Where a servo motor's power lead leaves the body, a fitting must cover the exit, guide the lead straight up and keep splashes out. Take the lead's axis as datum: the wires come out of the middle 10.3 mm of a 12 × 3 mm slot lying crosswise, 4.25 mm behind it, and two M2 threads lie in line with the slot, 9 mm to each side. Seams between body parts cross the flat seat 1.5 and 7 mm behind the datum. A foam gasket, 1.5 mm thick and best squeezed to 1 mm, goes underneath. The lead is 8.5 mm across and sits in a rubber bush with a 10.8 mm neck and an 11.8 mm collar, 5 mm long. Nothing may rise more than 18 mm above the seat. The wires carry 200 V, and the motor is hot to the touch; 20,000 a year.

A hollow shell near 200 V wires should be an insulator that stands heat and doesn't feed a flame: PBT-GF30 V0, moulded with walls of about 1.5 mm and 1° of draft.

A low box, 21 mm wide, covers slot and seams. A turret of 14.8 mm rises from it on the lead's axis, to 14.8 mm above the seat. The hollow lets the wires shift the 4.25 mm from slot to lead. At the turret's top a 1.5 mm lip holds down the bush's collar, and its hole of about 10.6 mm squeezes the neck. A hood 11 mm wide runs on to 15.5 mm behind the axis.

Behind each screw's notch the box would be solid, about 4.5 × 5 mm and 4.3 mm high, and would sink or form voids there as it cools. So each of these two blocks has a pocket from below, 1.5 × 2.1 mm and 2.8 mm deep, which leaves 1.5 mm all round and above. The gasket closes the pockets, and their rims still press it onto the rear seam.

The screws' heads lie in notches, on ears 1.2 mm thick. Under each ear a 4 mm stop reaches 1 mm down to the metal, which sets the gasket's squeeze however hard the screw is turned. Two screws in one line would let the outlet rock, so three 2 mm feet also stand on the metal.

The model, in CadQuery:

```python
"""Power outlet.

The origin lies on the lead's axis, on top of the squeezed gasket, 1 mm above the seat.
z is up, and x points forward, away from the hood. Z_PLATE, Z_HOUSING and
Z_POWER_OUTLET are places along the motor, and serve only to find the screws.
"""

import math
import cadquery as cq

Z_PLATE = -42.5
Z_HOUSING = -48
PLATE_T = Z_PLATE - Z_HOUSING
M2_CLEAR = 2.3
OUTLET_WALL, OUTLET_DRAFT = 1.5, 1
GASKET_FITTED = 1
STOP_D = 4
Z_POWER_OUTLET, POWER_FRONT, POWER_BACK, POWER_W, POWER_H = -41, 7.8, -11, 21, 4.3
TURRET_D, TURRET_H, HOOD_END, HOOD_W, HOOD_RISE = 14.8, 13.8, -15.5, 11, 2.5
POWER_SCREW_X, POWER_SCREW_Y, EAR_T, EAR_R = Z_PLATE - PLATE_T / 2 - Z_POWER_OUTLET, 9, 1.2, 2.3
POWER_FEET = [(4.2, 6.9), (4.2, -6.9), (-11.8, 0)]
FOOT_D = 2
POWER_BUSH_D = 10.8
POWER_BUSH_COLLAR = 11.8


def slope(angle):
    return math.tan(math.radians(angle))


def figure(corners):
    """An outline through corners (x, y), rounded where a radius follows."""
    wire = cq.Wire.makePolygon([cq.Vector(c[0], c[1], 0) for c in corners], close=True)
    for x, y, radius in (c for c in corners if len(c) == 3):
        corner = min(wire.Vertices(), key=lambda v: (v.Center() - cq.Vector(x, y, 0)).Length)
        wire = wire.fillet2D(radius, [corner])
    return wire


def drafted(corners, amount, angle):
    """A figure drawn up by amount, its sides leaning in by angle."""
    return cq.Workplane("XY").add(figure(corners)).toPending().extrude(amount, taper=angle)


POWER_SCREWS = [(POWER_SCREW_X, side * POWER_SCREW_Y) for side in (-1, 1)]


def across(points):
    """Corners of the half toward +y, followed by their mirror images."""
    return points + [(x, -y, *radius) for x, y, *radius in reversed(points)]


w, roof = POWER_W / 2, POWER_H - OUTLET_WALL
outlet = drafted(across([(POWER_FRONT, w, 1), (POWER_BACK, w, 1)]), POWER_H, OUTLET_DRAFT)

# hood; its roof rises toward the turret
outlet = outlet.union(
    drafted(across([(-4, HOOD_W / 2), (HOOD_END, HOOD_W / 2, 1)]), POWER_H + HOOD_RISE, OUTLET_DRAFT)
)
outlet = outlet.cut(
    cq.Workplane("XZ")
    .polyline([(HOOD_END, POWER_H - 0.3), (-TURRET_D / 2, POWER_H + HOOD_RISE), (HOOD_END, POWER_H + HOOD_RISE)])
    .close()
    .extrude(HOOD_W / 2, both=True)
)

turret = (
    cq.Workplane("XZ")
    .polyline([(0, 0), (TURRET_D / 2, 0), (TURRET_D / 2 - TURRET_H * slope(OUTLET_DRAFT), TURRET_H), (0, TURRET_H)])
    .close()
    .revolve(360, (0, 0, 0), (0, 1, 0))
    .faces(">Z")
    .edges()
    .fillet(0.7)
)
outlet = outlet.union(turret)

# the screws' heads lie in notches, on ears
notches = (
    cq.Workplane("XY", origin=(0, 0, EAR_T))
    .pushPoints([(x, 1.3 * y) for x, y in POWER_SCREWS])
    .slot2D(0.6 * POWER_SCREW_Y + 2 * EAR_R - 0.2, 2 * EAR_R - 0.2, 90)
    .extrude(POWER_H, taper=-OUTLET_DRAFT)
)
outlet = outlet.cut(notches)
for x, y in POWER_SCREWS:
    outlet = outlet.union(cq.Workplane(obj=cq.Solid.makeCone(EAR_R, EAR_R - 0.03, EAR_T, cq.Vector(x, y, 0))))
outlet = outlet.cut(cq.Workplane("XY").pushPoints(POWER_SCREWS).circle(M2_CLEAR / 2).extrude(POWER_H))

stop = (
    cq.Workplane(obj=cq.Solid.makeCone(STOP_D / 2 - 0.02, STOP_D / 2, GASKET_FITTED, cq.Vector(0, 0, -GASKET_FITTED)))
    .faces("<Z")
    .workplane()
    .hole(M2_CLEAR + 0.14)
)
for x, y in POWER_SCREWS:
    outlet = outlet.union(stop.translate((x, y, 0)))

# hollow
front, back, hood = POWER_FRONT - OUTLET_WALL, POWER_BACK + OUTLET_WALL, HOOD_W / 2 - OUTLET_WALL
hollow = across([
    (front, w - OUTLET_WALL, 0.7),
    (-0.5, w - OUTLET_WALL, 0.7),
    (-0.5, 5.4, 0.7),
    (back, 5.4, 0.5),
    (back, hood, 0.5),
    (HOOD_END + OUTLET_WALL, hood, 0.7),
])
outlet = outlet.cut(drafted(hollow, roof, OUTLET_DRAFT))

ceiling = [
    (HOOD_END + OUTLET_WALL + 0.3, 0),
    (HOOD_END + OUTLET_WALL + 0.4, roof),
    (-TURRET_D / 2, roof + HOOD_RISE - 0.2),
    (0, roof + HOOD_RISE - 0.2),
    (0, 0),
]
outlet = outlet.cut(cq.Workplane("XZ").polyline(ceiling).close().extrude(hood - 0.3, both=True))

# pockets behind the notches, where a solid block would sink
pocket = drafted(
    [(back, 6.9, 0.4), (-8, 6.9, 0.4), (-8, w - OUTLET_WALL, 0.4), (back, w - OUTLET_WALL, 0.4)], roof, OUTLET_DRAFT
)
outlet = outlet.cut(pocket).cut(pocket.mirror("XZ"))

lip, r = TURRET_H - OUTLET_WALL, POWER_BUSH_COLLAR / 2 - 0.1
bore = (
    cq.Workplane("XZ")
    .polyline([
        (0, 0),
        (r + 0.2, 0),
        (r, lip),
        (POWER_BUSH_D / 2 - 0.05, lip),
        (POWER_BUSH_D / 2 - 0.1, TURRET_H),
        (0, TURRET_H),
    ])
    .close()
    .revolve(360, (0, 0, 0), (0, 1, 0))
)
outlet = outlet.cut(bore)

for x, y in POWER_FEET:
    foot = cq.Solid.makeCone(
        FOOT_D / 2,
        FOOT_D / 2 - 0.1,
        POWER_H - 0.1 + GASKET_FITTED,
        cq.Vector(x, y, POWER_H - 0.1),
        cq.Vector(0, 0, -1),
    )
    outlet = outlet.union(cq.Workplane(obj=foot))

result = outlet
```
